This shelf carries a router's electronics above two power supplies. Millimetres, from the middle of the box's front edge, x right, y back.

- Below: M3 pillars at (−60, 27), (120, 27), (120, 132), (−88.5, 97.5).
- Driver board centred at (38, 121), held at (±70, −44), (±70, 11), (±21, −20) from there.
- Speed board centred at (30, 29), held at (−60, ±16), (−20, ±16), (60, ±16).
- Both boards stand on press-in standoffs, 4.2 across.
- Contactor, M4, at (−50, 31), (−80, 97). Heat sink, M3, at (−12, 61), (88, 61).
- Three driver chips at x −4, 38, 80, pins just behind y 71, soldered last, from below.

Supply terminals at x 104.5 (y 53 to 63), x −98.5, and x −73 (y 107 to 145) must be reachable from above. A switch fills x −88 to −66 up to y 23. Load under 1 kg; 400 yearly.

The outline comes from what must stay open. The deck spans x −93 to 126 and y 7 to 138, then gives way at four places: a notch at the right edge, y 46 to 69, over one set of terminals; the rear left corner over another; the front left corner behind the switch; and the left edge itself, which stops short of the terminals at x −98.5.

It is flat 5052 sheet, 1.21 mm, laser-cut and left bare. With under 1 kg spread over four pillars it needs no folds, and the laser cuts so irregular a shape at no extra tooling.

Three windows, 35 × 16 mm with 3 mm corners, start at y 71 under the chips. The chips can thus be screwed to their heat sink first and soldered afterwards through the deck, so their pins are not strained.

Twelve 4.2 mm holes take the pressed standoffs. A pressed M3 standoff needs 6 mm from its centre to the edge, or the edge bulges and the grip weakens. The three at y 13 therefore set the front edge at y 7; at y 8 they would have only 5. The edge still clears the box's front frame, ending at y 6.1, by 0.9 mm. M3 holes are 3.4 mm and M4 holes 4.5 mm.

The part in OpenSCAD (millimetres):

```openscad
// Board deck.

$fn = 96;

eps = 0.1;

CLEAR_3 = 3.4;
CLEAR_4 = 4.5;
PANEL_T = 1.21;
PILLARS = [[-60, 27], [120, 27], [120, 132], [-88.5, 97.5]];
DECK_LEFT = -93;
DECK_RIGHT = 126;
DECK_FRONT = 7;  // 6 from the front standoffs' centres, 0.9 clear of the box's front frame
DECK_REAR = 138;
DECK_CORNER_R = 2;
DECK_WINDOW = [35, 16, 3];  // under each driver chip, for the soldering iron
CONTACTOR_AT = [-65, 64];
CONTACTOR_EARS = [[15, -33], [-15, 33]];
STANDOFF_D = 4.2;
DRIVER_AT = [38, 121];
DRIVER_SIZE = [150, 100];
DRIVER_HOLES = [for (a = [-1, 1], p = [[70, -44], [70, 11], [21, -20]]) [a * p[0], p[1]]];
SPEED_AT = [30, 29];
SPEED_HOLES = [for (x = [-60, -20, 60], s = [-1, 1]) [x, s * 16]];
CHIP_X = [-42, 0, 42];
SINK_D = 20;
SINK_SCREWS = [-50, 50];
SINK_Y = DRIVER_AT[1] - DRIVER_SIZE[1] / 2;

STANDOFFS = concat([for (p = DRIVER_HOLES) DRIVER_AT + p], [for (p = SPEED_HOLES) SPEED_AT + p]);
SINK_FEET = [for (x = SINK_SCREWS) [DRIVER_AT[0] + x, SINK_Y - SINK_D / 2]];
CONTACTOR_SCREWS = [for (p = CONTACTOR_EARS) CONTACTOR_AT + p];
DECK_OUTLINE = [
    [-36, DECK_FRONT], [DECK_RIGHT, DECK_FRONT], [DECK_RIGHT, 46], [100.5, 46], [100.5, 69],
    [DECK_RIGHT, 69], [DECK_RIGHT, DECK_REAR], [-62, DECK_REAR], [-62, 103], [DECK_LEFT, 103],
    [DECK_LEFT, 32], [-66, 32], [-66, 22], [-36, 22]
];

// Rounds the outer and inner corners of a flat shape.
module rounded(r) {
    offset(r = r) offset(delta = -r)
        offset(r = -r) offset(delta = r)
            children();
}

module window(size) {
    offset(r = size[2])
        square([size[0] - 2 * size[2], size[1] - 2 * size[2]], center = true);
}

module holes(places, d) {
    for (p = places)
        translate([p[0], p[1], -eps])
            cylinder(d = d, h = PANEL_T + 2 * eps);
}

module deck() {
    difference() {
        linear_extrude(PANEL_T)
            rounded(DECK_CORNER_R)
                polygon(DECK_OUTLINE);

        for (x = CHIP_X)
            translate([DRIVER_AT[0] + x, SINK_Y + DECK_WINDOW[1] / 2, -eps])
                linear_extrude(PANEL_T + 2 * eps)
                    window(DECK_WINDOW);

        holes(CONTACTOR_SCREWS, CLEAR_4);
        holes(concat(PILLARS, SINK_FEET), CLEAR_3);
        holes(STANDOFFS, STANDOFF_D);
    }
}

deck();
```
